This plate joins a pillar drill's motor to two slide bars, so that motor and plate move together to slacken the belts. Heights are from the bars' axes.

- Bars: 98 mm apart, 16 mm across, with M8 studs. Their shoulders are 14 mm in front of the motor's feet. Nut and washer stand 8.8 mm high.
- Motor: 7.1 kg, axis 71 mm behind its feet. M8 holes 112 mm apart, at 43 and -47. The feet span 34 to 68 mm from the centre line, so they cover the bars' nuts. Its height must be adjustable to level the pulleys.
- Head: its back, 76 mm wide and reaching from -42 to 81, stands 6.5 mm in front of the bars' shoulders. The motor slides 14.6 mm forward.
- Mains cord clip: M4 on the front, 61 mm left, at -66.

At peak torque the belt's two strands pull 420 N forward at 141 mm. 5,000 a year.

The bars' nuts lie under the motor's feet, and the head is in the way of the forward slide. One pressed plate solves both.

- **Channel:** a band across the middle is pressed 10 mm forward. The 8.8 mm of nut and washer sit in it, below the feet.
- **Window:** 80 x 52 mm, cut through the channel. The head enters it by 8.1 mm, with 2 mm each side. Above and below, the plate lies further back and clears the head by 1.9 mm.
- **Slots:** 9 x 21 mm at the motor's bolts, for 12 mm of height adjustment.
- **Thickness:** 4 mm. Beside the window 29 mm of plate is left at each bar. The belt loads each upper bolt with 210 x 188 / 90 = 439 N. At the bar's edge, 35 mm lower, that bends the strip with 15.4 N m, or about 200 MPa. S355 yields at 355 MPa.

At 5,000 a year, a die forms the channel, and the holes are pierced afterwards so that bending does not shift them.

CAD program (build123d, mm):

```python
"""Motor plate."""

import math
from build123d import *

M8_CLEAR = 9
HEAD_Z = 1285
BAR_X = 49
BAR_Z = 42
MOTOR_Z = 1415
FEET_A = 112
FEET_B = 90
FEET_C = 45
PLATE_T, PLATE_HALF_W, PLATE_STEP, PLATE_CHANNEL, PLATE_SLOPE = 4, 69, 10, 24, 70
PLATE_WINDOW = (80, 52, 4)  # width, height and corner; the head's back enters it as the motor comes forward
PLATE_Z = HEAD_Z + BAR_Z
PLATE_LOW, PLATE_HIGH, PLATE_CORNER, PLATE_SLOT_L = -73, 58, 6, 21
MOTOR_BOLTS = [(x, MOTOR_Z - FEET_C - drop) for x in (-FEET_A / 2, FEET_A / 2) for drop in (0, FEET_B)]
CORD_CLIP_X, CORD_CLIP_Z, CLIP_REACH = -72, 1261, 11
PLATE_SLOTS, PLATE_CLIP_AT = [(x, z - PLATE_Z - 3) for x, z in MOTOR_BOLTS], (CORD_CLIP_X + CLIP_REACH, CORD_CLIP_Z - PLATE_Z)
CUT = Mode.SUBTRACT


def sin(degrees):
    return math.sin(math.radians(degrees))


def cos(degrees):
    return math.cos(math.radians(degrees))


def strip(start, heading, moves, t, plane=Plane.XZ):
    """The edge of a bent strip. Its middle line goes on by a length, or bends by (degrees to the left, radius)."""
    here, sides = Vector(*start), ([], [])
    left = lambda angle: Vector(-sin(angle), cos(angle))
    ends = [Edge.make_line(here + left(heading) * t / 2, here - left(heading) * t / 2)]
    for move in moves:
        if isinstance(move, tuple):
            turn, radius = move[0], math.copysign(move[1], move[0])
            centre = here + left(heading) * radius
            for side, off in zip(sides, (t / 2, -t / 2)):
                side.append(Edge.make_three_point_arc(*[centre + left(heading + turn * f) * (off - radius) for f in (0, 0.5, 1)]))
            heading += turn
            here = centre - left(heading) * radius
        else:
            there = here + Vector(cos(heading), sin(heading)) * move
            for side, off in zip(sides, (t / 2, -t / 2)):
                side.append(Edge.make_line(here + left(heading) * off, there + left(heading) * off))
            here = there
    ends.append(Edge.make_line(here + left(heading) * t / 2, here - left(heading) * t / 2))
    face = Face(Wire([*sides[0], *sides[1], *ends]))
    return plane * (face if face.normal_at().Z > 0 else -face)


def bent(line, t, width, corners, plane=Plane.XZ):
    """A bent strip on its middle line (start, heading, moves), with the corners of its first and last end rounded."""
    with BuildPart() as piece:
        extrude(strip(*line, t, plane), width / 2, both=True)
        ends = piece.faces().filter_by(lambda face: abs(face.area - t * width) < 1e-3).sort_by_distance(plane.from_local_coords(line[0]))
        for end, radius in zip((ends[0], ends[-1]), corners):
            fillet(end.edges().sort_by(SortBy.LENGTH)[:2], radius)
    return piece.part


def plate_line():
    bend = 1.5 * PLATE_T
    web = (PLATE_STEP - 2 * bend * (1 - cos(PLATE_SLOPE))) / sin(PLATE_SLOPE)
    flat, side = PLATE_CHANNEL / 2 + 2 * bend * sin(PLATE_SLOPE) + web * cos(PLATE_SLOPE), [(PLATE_SLOPE, bend), web, (-PLATE_SLOPE, bend)]
    return (-PLATE_T / 2, PLATE_LOW), 90, [-PLATE_LOW - flat, *side, PLATE_CHANNEL, *side[::-1], PLATE_HIGH - flat]


with BuildPart() as plate:
    add(bent(plate_line(), PLATE_T, 2 * PLATE_HALF_W, (PLATE_CORNER, PLATE_CORNER), Plane.YZ))
    with BuildSketch(Plane.XZ):
        RectangleRounded(*PLATE_WINDOW)
        with Locations(*PLATE_SLOTS):  # slots to level the pulleys
            SlotOverall(PLATE_SLOT_L, M8_CLEAR, rotation=90)
        with GridLocations(2 * BAR_X, 0, 2, 1):
            Circle(M8_CLEAR / 2)
        with Locations(PLATE_CLIP_AT):
            Circle(2)  # M4
    extrude(amount=PLATE_STEP + PLATE_T, mode=CUT)

result = plate.part
```
